Between a trumpet's valve piston and its finger stem sits a tube that houses the return spring. Please design it; 9,000 a year. Heights are from the piston's top face.

- Piston: a D-shaped seat, 14 mm with a flat 6.3 mm from the axis at the front, 3 mm deep. Soft-soldered.
- Guide: a fixed disc, 11 mm across and 1.5 mm thick, its underside at 3 mm with the piston at rest. Its tabs reach out to the casing, 3.9 mm wide at the front and 2.9 mm at the back, and must stop the piston turning through its whole 16 mm downward stroke.
- Spring: 9.5 mm outside, standing on the guide.
- Stem: 12 x 0.5 mm thread from 29 to 32.9 mm, its collar seating at 33.8 mm.
- Casing: 17 mm bore.

If the piston sticks, a finger may push with 50 N. Oil and moisture are present.

The guide stays still while the barrel passes it, so the barrel needs two long slots. Each is 20.5 mm: 16 mm of stroke, 1.5 mm of guide and 1.5 mm spare at either end, enough to keep the tabs clear of the 1.25 mm corner radii. They are 4 mm wide at the front and 3 mm at the back, so the guide enters one way only.

I turn the barrel from C360 brass bar, 13.9 mm outside and 11.5 mm inside. The spring and the guide's disc both fit that bore. At the slots about 39 mm² of wall remains, so 50 N gives only 1.3 MPa.

The foot has a flat 6.27 mm from the axis, which lines the slots up with the piston's passages while the solder sets. The top is threaded for the stem.

CAD program (FreeCAD, mm):

```python
"""Barrel. z = 0 lies 21 mm above the piston's top face, and +y is the front."""

import FreeCAD as App
import Part
from FreeCAD import Vector

LAP = 3
STEM_THREAD = 12
NOTCHES = (4, 3)  # widths, front and back, of the casing's notches, which hold the guide's tabs; unequal, so that a piston goes in one way only
PISTON_TOP = -21
BARREL_SEAT, BARREL_BORE, BARREL_TOP = 14, 11.5, 12.8
BARREL = BARREL_SEAT - 0.1
BARREL_FLAT = 6.3  # from the axis; it keys the barrel's slots to the piston's passages
SLOT_Z, SLOT_R = (-19.5, 1), 1.25  # the slots are as wide as the notches, so that the guide too fits one way only
STEM_END = 8


def barrel_body():
    bottom = Vector(0, 0, PISTON_TOP - LAP)
    height = BARREL_TOP - (PISTON_TOP - LAP)
    body = Part.makeCylinder(BARREL / 2, height, bottom)
    bore = Part.makeCylinder(BARREL_BORE / 2, height, bottom)
    thread = Part.makeCylinder(
        STEM_THREAD / 2, BARREL_TOP - (STEM_END - 1), Vector(0, 0, STEM_END - 1)
    )
    return body.cut(bore).cut(thread)


FOOT_FLAT = BARREL_FLAT - 0.03

barrel = barrel_body()
for side, width in zip((1, -1), NOTCHES):
    slot = Part.makeBox(
        width,
        BARREL,
        SLOT_Z[1] - SLOT_Z[0],
        Vector(-width / 2, min(0, side * BARREL), SLOT_Z[0]),
    )
    slot = slot.makeFillet(SLOT_R, [e for e in slot.Edges if e.BoundBox.YLength > 1])
    barrel = barrel.cut(slot)

foot = Part.makeBox(BARREL, 2, LAP, Vector(-BARREL / 2, FOOT_FLAT, PISTON_TOP - LAP))

result = barrel.cut(foot)
Part.show(result)
```
